The powered wrist of an artificial arm has two round housings, joined by three countersunk screws. This part hides the screws and the joint, and a clinic must be able to take it off for service.

Distances run from a shoulder on the front housing toward the elbow.
- Both housings are 49.9 mm in diameter behind the shoulder, which is 52.4 mm across.
- Screw heads lie at 20.75 mm, sunk below the surface. The housings meet at 25 mm.
- A groove 0.5 mm deep runs round the rear housing from 30.3 to 32.5 mm.
- The part goes on from the elbow end, where the housing has a stepped lead-in.
- It carries a bonded label, 18 x 20 mm.
- It must not stand out beyond the 55 mm ring behind it.
- Loads are knocks and handling only.
- 150 a year.

The cover has to pass over a full-size tube and then grip a shallow groove, so it is a split ring with a bead inside.

ABS tube is turned to 53 mm outside and 49.9 mm inside, which leaves a springy wall of 1.55 mm. At 32.8 mm long it starts 0.2 mm behind the shoulder and covers screws, joint and groove.

The bead is 0.45 mm high, for a groove of 0.5. To ride over the housing it must open by 0.9 mm on the diameter. A closed ring would stretch by 0.9 / 49.9 = 1.8%, close to where ABS yields. A 0.6 mm slit along the whole length lets the ring bend open instead.

The bead's front flank slopes over 0.8 mm, so it climbs on easily. Its rear flank is square, to catch the groove's wall. That wall lies 32.5 mm from the shoulder. A band with the same 32.5 mm from its front end to the flank would have no play: made 0.1 mm too long, it would stop at the shoulder with its bead still outside the groove. The gap of 0.2 mm at the shoulder leaves 32.3 mm on the band. This is held to 0.1 mm, and the housings' designer is asked to hold their 32.5 mm to 0.1 mm too; the play is then 0 to 0.4 mm. Spreading the slit frees it. The bore is cut from both ends up to the bead.

CAD program (CadQuery, mm):

```python
"""Band. Snaps over the screws between the two housings, and comes off when its slit is spread.
z runs toward the elbow; the front housing's shoulder lies at z = 38."""

import cadquery as cq

BAND = (38.2, 71)  # starts 0.2 behind the shoulder, so that the bead can drop into its groove; front end to the bead's rear flank: 32.3 +-0.1
BAND_D = 53
TUBE_D = 49.9
BAND_BEAD, BEAD_HEIGHT, BAND_SLIT = (68.5, 70.5), 0.45, 0.6

r, bore, (front, rear) = BAND_D / 2, TUBE_D / 2, BAND_BEAD

slit = cq.Workplane("XY", origin=(0, 0, BAND[0])).box(
    BAND_D, BAND_SLIT, BAND[1] - BAND[0], centered=(False, True, False)
)

band = (
    cq.Workplane("XZ")
    .polyline([
        (bore, BAND[0]),
        (r, BAND[0]),
        (r, BAND[1]),
        (bore, BAND[1]),
        (bore, rear),
        (bore - BEAD_HEIGHT, rear),
        (bore - BEAD_HEIGHT, front + 0.8),
        (bore, front),
    ])
    .close()
    .revolve(360, (0, 0), (0, 1))
    .cut(slit)
)

result = band
```
